Behind a drone's propeller guard lies the radio's dipole, a rod 58 mm long and 2.4 mm thick, with a 3.2 mm feed over its middle 6 mm and 3 mm tips over the last 4 mm at each end. Its holder sits on a 3.5 mm standoff, on top of the guard; from the standoff's axis at that face, the dipole runs crosswise 20.8 mm behind and 5 mm below, and the guard's straight rear edge, 1.4 mm thick, lies 4 mm behind. The holder is the first thing to touch a wall when the drone backs into it, must not swing round the standoff, and has to release the dipole by hand. The shop will make 1,000 a year.

The holder takes the first knock, so it is moulded in TPU and folds instead of breaking.

A ring 7 mm across and 3.5 mm high pushes onto the standoff with a 3.3 mm bore. From it two arms, 3.6 mm wide, spread to 12 mm either side of the middle. There they meet the plain 2.4 mm part of the dipole, clear of the feed and the tips.

Each arm ends in an eye 5 mm across with a 2.3 mm bore, so it grips lightly. The eyes open downward through a 1.8 mm mouth that flares to 2.4 mm, and the dipole snaps in and out.

A press fit alone would let the fork turn. A lug 6 mm wide reaches 1.5 mm down behind the guard's edge, with 0.3 mm of play, and stops it. The arms have 1 degree of draft, and the soft jaws strip off the mould's core.

The part in CadQuery (millimetres):

```python
"""Dipole fork."""

import math

import cadquery as cq

SOFT_FIT = 0.2
TAIL_X = 58.5
STANDOFF_D = 3.5
DRAFT = 1
WAIST_REAR = 62.5
FORK_RING_D, FORK_H, FORK_ARM_W, FORK_CROTCH, FORK_KNEE, FORK_SPREAD = 7, 3.5, 3.6, 8.5, 16.5, 12
FORK_LUG, LUG_PLAY = (1.8, 6, 1.5), 0.3  # it lies behind the guard's edge, and keeps the fork from turning
DIPOLE_X = 20.8
DIPOLE_DROP = 5
DIPOLE_D = 2.4
DIPOLE_EYE_D = 5
JAW_MOUTH, JAW_LEAD = 1.8, 2.6  # the eyes open downward, and the dipole snaps into them

tip, grip = DIPOLE_X + DIPOLE_EYE_D, DIPOLE_D - SOFT_FIT / 2
inner, outer = FORK_SPREAD - FORK_ARM_W / 2, FORK_SPREAD + FORK_ARM_W / 2
arm = [(-1.5, FORK_RING_D / 2 - 0.5), (FORK_KNEE - 3, outer), (tip, outer), (tip, inner), (FORK_KNEE, inner), (FORK_CROTCH, 0)]
eye = [
    (DIPOLE_X + DIPOLE_EYE_D / 2 * math.cos(math.radians(a)), -DIPOLE_DROP + DIPOLE_EYE_D / 2 * math.sin(math.radians(a)))
    for a in (40, -55, -150)
]

# side view
fork = (
    cq.Workplane("XZ")
    .moveTo(*eye[0])
    .threePointArc(eye[1], eye[2])
    .lineTo(FORK_KNEE - 2.5, 0)
    .lineTo(-FORK_RING_D, 0)
    .lineTo(-FORK_RING_D, FORK_H)
    .lineTo(FORK_KNEE, FORK_H)
    .close()
    .extrude(outer + 1, both=True)
)
jaw = cq.Workplane("XZ", origin=(DIPOLE_X, 0, -DIPOLE_DROP))
fork = fork.cut(jaw.circle(grip / 2).extrude(outer + 1, both=True)).cut(
    jaw.polyline([
        (-JAW_MOUTH / 2, 0), (-JAW_MOUTH / 2, -grip / 2), (-JAW_LEAD / 2, -DIPOLE_EYE_D / 2),
        (JAW_LEAD / 2, -DIPOLE_EYE_D / 2), (JAW_MOUTH / 2, -grip / 2), (JAW_MOUTH / 2, 0),
    ])
    .close()
    .extrude(outer + 1, both=True)
)

# plan view, narrowing downward with sharp inner corners
depth = FORK_H + 2 * DIPOLE_DROP
outline = arm + [(x, -y) for x, y in reversed(arm[:-1])]
top = cq.Wire.makePolygon([cq.Vector(x, y, FORK_H) for x, y in outline], close=True)
bottom = top.offset2D(-depth * math.tan(math.radians(DRAFT)), "intersection")[0].translate(cq.Vector(0, 0, -depth))
arms = cq.Workplane(obj=cq.Solid.makeLoft([top, bottom], True))
ring = cq.Workplane("XY", origin=(0, 0, FORK_H)).circle(FORK_RING_D / 2).extrude(-depth, taper=DRAFT)
fork = fork.intersect(arms.union(ring))

# it is pushed onto the tail standoff
fork = fork.cut(cq.Workplane("XY").circle((STANDOFF_D - SOFT_FIT) / 2).extrude(FORK_H))

lug = cq.Workplane("XY", origin=(WAIST_REAR - TAIL_X + LUG_PLAY, 0, -FORK_LUG[2])).box(*FORK_LUG, centered=(False, True, False))
result = fork.union(lug)
```
